I need a cover for the cooling fan at the back of a motor. It guards the fan, lets air in from behind and turns that air forward along the frame's fins.

Measure from the frame's rear end face, positive backward. The fan is 172 mm across and takes up 41 to 75 mm; the shaft ends at 70. The cover fits over four lugs turned to 214.6 mm across, which run from 0 to 15. Each has a radial M5 thread at 8 mm, and the four are 90° apart. Seen from behind, they sit 4.5° clockwise from the top, the bottom and the two sides. The fins end at −8, with their tips at radius 103.5; lugs on the frame itself reach radius 106.5. The motor's base is 112 mm from the axis.

No finger (12 mm) may get in from behind. Expect knocks, dust and hosing. Volume: 20,000 a year.

A thin round shell that must take knocks suits drawn sheet steel, 1 mm DC01, painted. The blank is about 350 mm across for a 217 mm cup, a ratio of 1.6, so one stroke draws it. Bends of 10 mm keep the sheet from tearing.

Inside it measures 215 mm, which leaves 0.4 mm of play over the lugs. The outside radius of 108.5 mm stays clear of the base. The front edge reaches 8 mm over the frame to where the fins begin, so the air leaves straight into them. From there the cover is 103 mm long, and its back narrows to a radius of 90 mm. That leaves about 19 mm behind the blades.

The intake is 187 holes of 8 mm, too small for a finger, with 9,400 mm² of opening. A 10 mm pitch leaves webs of 2 mm, twice the sheet. They are pierced after drawing, so they stay round. Four 6 mm holes match the M5 threads. The one that faces the base stays empty, since a 5 mm screw head there would reach 113.5 mm.

The model, in CadQuery:

```python
"""Cowl. Its front edge lies at z = 0, 8 mm ahead of the frame's rear end face; z points backward and y up.

COWL_X and COWL_SCREW_X are measured from the shoulder at the shaft's front end, 242 mm ahead of that face.
"""

from math import atan2, degrees, radians, sqrt, tan
import cadquery as cq

COWL_X, COWL_R, COWL_T, COWL_KNEE, COWL_L, COWL_END_R, COWL_BEND = 234, 108.5, 1, 74, 103, 90, 10
COWL_SCREW_X = 250
COWL_SCREW_TURNS = [turn - 4.5 for turn in (0, 90, 180, 270)]
GRILLE_R, GRILLE_HOLE, GRILLE_PITCH, COWL_HOLE = 72, 8, 10, 6


def slope(length, angle):
    return length * tan(radians(angle))


GRILLE = [(GRILLE_PITCH * (i + j / 2), GRILLE_PITCH * j * sqrt(3) / 2) for i in range(-9, 10) for j in range(-9, 10) if GRILLE_PITCH * sqrt(i * i + i * j + j * j) < GRILLE_R]


def cowl_form(inset):
    """The solid within the cowl's outer skin, or within a skin so far inside it."""
    lean = degrees(atan2(COWL_R - COWL_END_R, COWL_L - COWL_KNEE))
    return (
        cq.Workplane("XZ")
        .polyline([
            (0, 0),
            (COWL_R - inset, 0),
            (COWL_R - inset, COWL_KNEE - slope(inset, lean / 2)),
            (COWL_END_R - slope(inset, 45 - lean / 2), COWL_L - inset),
            (0, COWL_L - inset),
        ])
        .close()
        .revolve(360, (0, 0, 0), (0, 1, 0))
        .edges("%CIRCLE and (not <Z)")
        .fillet(COWL_BEND - inset)
    )


cowl = cowl_form(0).cut(cowl_form(COWL_T))

screw_hole = (
    cq.Workplane("YZ", origin=(COWL_R, 0, COWL_SCREW_X - COWL_X))
    .circle(COWL_HOLE / 2)
    .extrude(2 * COWL_T, both=True)
)
for turn in COWL_SCREW_TURNS:
    cowl = cowl.cut(screw_hole.rotate((0, 0, 0), (0, 0, 1), turn))

grille = (
    cq.Workplane("XY", origin=(0, 0, COWL_L))
    .pushPoints(GRILLE)
    .circle(GRILLE_HOLE / 2)
    .extrude(-2 * COWL_T)
)
cowl = cowl.cut(grille)

result = cowl
```
